Two drives plug into this upright circuit board behind their bays. Wanted here are its outline and holes; the circuit follows. Millimetres: x from between the bays, z from the bay floor.

- Drive sockets on the front: 42 wide, 6 high, at x −36.6 and 46.2, z 4. Each drive pushes with about 30 N.
- Plug on the rear: x −6 to 16, z −4 to 9.5.
- Bracket behind: M3 screws at (±72, 8.6). Its 1 mm top sheet begins at z 17 and has five notches above the board, 2 from front to rear: 26 wide at x 0, 16 wide at x ±34.5 and ±63.5.
- Cooling air passes below z −1 and should be blocked as little as possible.
- 8,000 a year.

The air sets the lower edge at z = −1, level with the underside of the bay's 1 mm floor. Only the plug needs more, so a tail 32 mm wide drops to z = −6.4, 2.4 mm below it. The rest of the 158 mm width leaves the airway open.

That makes a strip just 16.8 mm high. In 1.6 mm FR4, held only by screws 144 mm apart, it would bow by about 15 mm under two 30 N pushes. So five tabs rise from the top edge into the bracket's notches, 24 mm wide in the middle and 14 mm elsewhere. They have 1 mm of play at each side and 0.4 mm from front to rear, and pass the push to the bracket along the whole edge. The sockets sit low, so the board can still twist a little about its tabs; that needs a test with drives.

Screw holes are 3.5 mm, to take up tolerance. Corners have a 1 mm radius for the router.

The model, in FreeCAD:

```python
"""Backplane, drawn flat with its front facing +z. The brief's z runs along y here, and the bay floor lies at y = BAY_Z = 24.4."""

import FreeCAD as App
import Part
from FreeCAD import Vector

T = 1
BOARD_HOLE = 3.5
BOARD_T = 2.4
BOARD_Z = 7
TOP = BOARD_Z + BOARD_T
CARD_T = 1.6
BAY_H = 17
POST_H = 14
CAGE_Z = TOP + POST_H
BAY_Z = CAGE_Z + T
LID_Z = BAY_Z + BAY_H
BRACKET_W = 162
BACKPLANE_TABS = ((-63.5, 14), (-34.5, 14), (0, 24), (34.5, 14), (63.5, 14))
BACKPLANE_SCREW_X = 72
BACKPLANE_SCREW_Z = 33


def board(outline, holes, t=CARD_T):
    wire = Part.makePolygon([Vector(x, y, 0) for x, y in outline + outline[:1]])
    piece = Part.Face(wire).extrude(Vector(0, 0, t))
    piece = piece.makeFillet(1, [e for e in piece.Edges if e.BoundBox.ZLength > t / 2])
    for d, places in holes.items():
        for x, y in places:
            piece = piece.cut(Part.makeCylinder(d / 2, t + 2, Vector(x, y, -1)))
    return piece


half, low, high, tail = BRACKET_W / 2 - 2, BAY_Z - 1, LID_Z - 1.2, 18
tabs = [corner for x, w in BACKPLANE_TABS[::-1] for corner in ((x + w / 2, high), (x + w / 2, LID_Z + 0.9), (x - w / 2, LID_Z + 0.9), (x - w / 2, high))]
outline = [(-half, low), (-12, low), (-12, tail), (20, tail), (20, low), (half, low), (half, high), *tabs, (-half, high)]

result = board(outline, {BOARD_HOLE: [(s * BACKPLANE_SCREW_X, BACKPLANE_SCREW_Z) for s in (-1, 1)]})
Part.show(result)
```
